- Inside an instrument's selector, this part turns with the knob, carries the detent's balls and springs, and drives a contact rotor below.
- Datum: knob axis, and the end of the fixed bush (11 mm across) that this part runs against. Depths are measured down from there. Seen from the knob, x runs from the axis toward the flat of the knob's shaft, and y lies 90 degrees anticlockwise from x.
- Knob shaft: 7.6 mm across, with a flat 2.7 from the axis. An E-ring lies 3.3 deep.
- Two 4 mm balls, on the x axis, on opposite sides, with centres 3.5 deep and 18.6 out. They move 1.6 inward over fixed teeth, whose tips are at radius 19.
- Their springs: 3.8 across, 9.5 long as fitted, up to 3.8 N.
- Rotor: top face 5.6 deep, 1.6 thick, pushed up with about 2.6 N. It has 2.5 mm holes at (11, 7) and (-11, -9).
- Torque up to 0.25 N m, by hand, greased.
- 5,000 a year.

Steel balls slide in this part at every click, so I choose acetal, which wears little, and mould it.

Two channels, 4.2 mm wide with 1.6 mm walls, guide the balls and springs. They are open below, so the tool needs no slides, and the rotor's face closes them. A 1.4 mm plate covers them above, and a 1.4 mm wall backs each spring.

The hub is 11 mm across and 3 mm thick, to match the bush. Its bore is 0.05 mm tighter than the shaft all round, flat included, so the disc presses on without play.

Two 2.1 mm pins enter the rotor's holes. The 0.2 mm of room each way costs about 0.9 degrees. Bosses of 3.5 mm round the pins reach down to the rotor and take its push.

The rim has a radius of 18.8 mm, just inside the teeth. A flat at 18.2 takes the gate, which leaves 0.8 mm for its vestige.

The model, in CadQuery:

```python
"""Detent disc. A plate with two channels under it, each for a spring and its ball.

The model's z = 0 is the hub's lower face, 3 mm below the end of the bush, and z points up to the knob.
Constants that end in _Z are heights in the instrument.
"""

from math import atan, cos, radians, sin, sqrt, tan
import cadquery as cq

FACE_Z = 67
INNER_WALL = 2
THIN = 1.6
CORE_DRAFT = 0.5
PLAY = 0.2
GATE_ROOM = 0.8  # the gap beside a gate, whose vestige stands up to 0.5 proud
STEP = 22.5
WELL_Z = FACE_Z - 6
BUSH_BORE = 8
BUSH_D = 11
WELL_UNDER_Z = WELL_Z - INNER_WALL
SHAFT_D = BUSH_BORE - PLAY
SHAFT_FLAT = 2.7
SHAFT_GRIP = 0.1
TOOTH_TIP_R = 19
VALLEY_R = 21
FLANK = atan((VALLEY_R - TOOTH_TIP_R * cos(radians(STEP / 2))) / (TOOTH_TIP_R * sin(radians(STEP / 2))))
DISC_R, DISC_T, DISC_PLATE = 18.8, 3, 1.4
DISC_FLAT = TOOTH_TIP_R - GATE_ROOM  # the gate stands on a flat of the rim, and passes the teeth
BALL_D = 4
SPRING_D = 3.8
SPRING_WIRE = 0.4
SPRING_LENGTH = 9.5
BALL_X = VALLEY_R - BALL_D / 2 / cos(FLANK)
SPRING_X = BALL_X - sqrt((BALL_D / 2) ** 2 - (SPRING_D / 2 - SPRING_WIRE) ** 2) - SPRING_LENGTH
BUSH_END_Z, END_PLAY = WELL_UNDER_Z - 0.3, 0.3  # the rotor's push holds the disc's hub up against the bush
DISC_Z = BUSH_END_Z - DISC_T
CLIP_T = 0.7
CLIP_Z = DISC_Z - END_PLAY - CLIP_T
SHAFT_END_Z = CLIP_Z - 1.2
DRIVE_PINS, DRIVE_PIN_D, DRIVE_HOLE = [(11, 7), (-11, -9)], 2.1, 2.5  # offset, so that the rotor fits one way only
ROTOR_Z = SHAFT_END_Z - 2 * PLAY - THIN


def pad(size, z0, z1, *places, taper=0):
    """Sketches a size at each place and extrudes it from z0 to z1, narrowing by the taper."""
    plan = cq.Workplane("XY", origin=(0, 0, z0)).pushPoints(places or [(0, 0)])
    return plan.circle(size / 2).extrude(z1 - z0, taper=taper)


def shaft_section(play=0):
    """The knob's shaft where its flat drives the detent disc."""
    r, flat = (SHAFT_D - PLAY) / 2 + play, SHAFT_FLAT + play
    y = sqrt(r**2 - flat**2)
    return cq.Workplane("XY").moveTo(flat, -y).threePointArc((-r, 0), (flat, y)).close()


def channel_blocks(x, width, z0, z1):
    """Two opposite blocks from x outwards past the rim, narrowing from z0 to z1."""
    middle = x + DISC_R / 2
    plan = cq.Workplane("XY", origin=(0, 0, z0)).pushPoints([(middle, 0), (-middle, 0)])
    return plan.rect(DISC_R, width).extrude(z1 - z0, taper=CORE_DRAFT)


rotor_z, under = ROTOR_Z - DISC_Z, DISC_T - DISC_PLATE
wall_end = rotor_z + THIN + PLAY
draft = (under - wall_end) * tan(radians(CORE_DRAFT))  # the channels widen by this on each side, down to their open end

beyond_flat = cq.Workplane("XY", origin=(0, DISC_FLAT, 0)).box(
    2 * DISC_R, DISC_R, 2 * DISC_T, centered=(True, False, False)
)
plate = pad(2 * DISC_R, under, DISC_T).cut(beyond_flat)

walls = (
    pad(2 * DISC_R, under, wall_end, taper=CORE_DRAFT)
    .intersect(channel_blocks(SPRING_X - DISC_PLATE, BALL_D + 2 * THIN + PLAY, under, wall_end))
    .cut(channel_blocks(SPRING_X - draft, BALL_D + PLAY + 2 * draft, wall_end, under))
)

result = (
    plate.union(walls)
    .union(pad(BUSH_D, 0, DISC_T))
    .cut(shaft_section(-SHAFT_GRIP / 2).extrude(DISC_T))
    .union(pad(DRIVE_HOLE + 1, under, rotor_z + THIN, *DRIVE_PINS, taper=CORE_DRAFT))
    .union(pad(DRIVE_PIN_D, 0, rotor_z, *DRIVE_PINS))
    .faces("<Z")
    .edges()
    .chamfer(0.3)
)
```
